Each end of a robot's front axle needs an upright bearing housing, in which the kingpin of a steered wheel turns.

- Kingpin: 30 mm, vertical. It runs in two bronze bushes, 38 mm outside and 25 mm long, with a dust seal of 38 × 5 mm beyond each.
- Thrust washers, 48 mm outside, bear on the top and bottom faces.
- The axle is a 50 mm square steel tube, welded on. It ends 25 mm inboard of the kingpin's axis, and its middle line meets the part at mid-height.
- The bushes are greased in service from behind, through a nipple with an M6 × 1 thread 5.5 mm long.
- The wheel's rim swings round the kingpin 41 mm from its axis.
- Worst wheel load: 1.5 kN upward at 130 mm outboard, with 0.55 kN fore and aft at 432 mm below mid-height.
- Worst steering load, on the side with the actuator while the other wheel is trapped: 6.3 kN from the actuator and 9.7 kN from the tie rod, both sideways and the same way, about 26 mm below mid-height.
- Slurry and grit. 200 a year.

The two wheel loads tip the kingpin with 195 and 238 N·m, together about 307 N·m. The bushes resist this as a couple, so their spacing sets the height. At 70 mm high, with a seal at each end, their middles stand 35 mm apart. With its share of the fore and aft load, a bush takes up to 9 kN from the wheel. The steering's 16 kN act 8.5 mm below the lower bush's middle, and load that bush with 16 × 43.5 / 35, about 20 kN. If both push the same way, it takes 29 kN, or about 39 MPa on 30 × 25 mm of bronze. Greased phosphor bronze bears that at a standstill, and a trapped wheel does stand still. The 6 mm walls on either side of the lower bush, over the 30 mm from its inner end to the block's face, then pull with about 80 MPa, a third of S235's yield.

I saw the block from 50 mm square S235 bar. It meets the axle tube face to face for welding, covers the 48 mm washers, and its corners reach 35 mm from the axis, inside the rim's 41.

One 38 mm bore runs right through for bushes and seals. It is bored after welding, so that heat can't pull it out of line. The thinnest wall is 6 mm, just enough for the nipple's thread. The nipple enters at mid-height, where a 10 mm gap between the bushes holds grease for both.

The model, in CadQuery:

```python
"""Kingpin block. One bore takes both bushes and both seals; the nipple feeds the room between the bushes."""

import cadquery as cq

LEAD_IN = 0.5
KINGPIN_D = 30
KING_BUSH = (KINGPIN_D, 38, 25)
NIPPLE = (6, 5.5)
AXLE_BEAM = 50
KING_BLOCK_H = 70


block = (
    cq.Workplane("XY")
    .box(AXLE_BEAM, AXLE_BEAM, KING_BLOCK_H)
    .faces(">Z")
    .workplane()
    .hole(KING_BUSH[1])
    .edges("%CIRCLE")
    .chamfer(LEAD_IN)
)
nipple_hole = cq.Workplane("XZ").circle(NIPPLE[0] / 2).extrude(AXLE_BEAM)

result = block.cut(nipple_hole)
```
